One person lifts a 19 kg underwater robot by a handle on its back, often with wet gloves. Please design that handle; we need 20 a year.

It stands on the crest of a thin sheet cowl, along the robot's length. The cowl has two holes of 5.5 mm on the crest line, 140 mm apart. Screws come up through them from inside, where a saddle under each hole spreads the load; an M5 x 20 screw stands 11.5 mm proud of the cowl.

A gloved hand needs at least 115 mm by 35 mm of clear room. Nothing may rise more than 60 mm above the crest, because the robot has to pass a manhole. The handle must bear 380 N upward, twice the robot's weight. It will be knocked, and it lives in salt water.

A bent rod does this with no welds and no tooling. I use annealed 316 stainless steel, 9.525 mm thick, bent twice into a bracket with its legs 140 mm apart.

As a plain beam loaded in the middle, the rod sees 380 × 140 / 4 = 13,300 N mm. Its section modulus is 85 mm³, so the stress is 157 MPa, under the 205 or so at which annealed 316 yields. The legs' stiffness lowers that further.

The grip's centre line is 45 mm above the crest. That leaves the hand about 130 by 40 mm, and the top is just under 50 mm high. The bends have a radius of 15 mm on the centre line.

Each leg's end is tapped M5, 13 mm deep, so the 11.5 mm of screw can't bottom before it clamps. The thread leaves 2.3 mm of wall round it. Powder coating gives a less slippery and less cold grip than bare steel. It wouldn't make the commoner 304 fit for salt water, though: that steel pits where knocks chip the coating, and in the crevices round the screws. So the rod is 316, which resists salt water much better and is about as strong. Even 316 can pit in a crevice where salt water is left standing, so the handle needs a rinse in fresh water after each dive.

The part in FreeCAD (millimetres):

```python
"""Handle, bent from annealed 316 stainless steel rod."""

import math

import FreeCAD as App
import Part
from FreeCAD import Vector

HANDLE_D, HANDLE_SPAN, HANDLE_RISE, HANDLE_BEND, HANDLE_TAP = 9.525, 140, 45, 15, 13

half = HANDLE_SPAN / 2
straight = half - HANDLE_BEND
shoulder = HANDLE_RISE - HANDLE_BEND
diagonal = HANDLE_BEND * math.sqrt(0.5)

path = Part.Wire([
    Part.makeLine(Vector(-half, 0, 0), Vector(-half, 0, shoulder)),
    Part.Arc(
        Vector(-half, 0, shoulder),
        Vector(-straight - diagonal, 0, shoulder + diagonal),
        Vector(-straight, 0, HANDLE_RISE),
    ).toShape(),
    Part.makeLine(Vector(-straight, 0, HANDLE_RISE), Vector(straight, 0, HANDLE_RISE)),
    Part.Arc(
        Vector(straight, 0, HANDLE_RISE),
        Vector(straight + diagonal, 0, shoulder + diagonal),
        Vector(half, 0, shoulder),
    ).toShape(),
    Part.makeLine(Vector(half, 0, shoulder), Vector(half, 0, 0)),
])
profile = Part.Wire([Part.makeCircle(HANDLE_D / 2, Vector(-half, 0, 0))])
piece = path.makePipeShell([profile], True, False)

for x in (-half, half):
    piece = piece.cut(Part.makeCylinder(2.5, HANDLE_TAP, Vector(x, 0, 0)))

result = piece
Part.show(result)
```
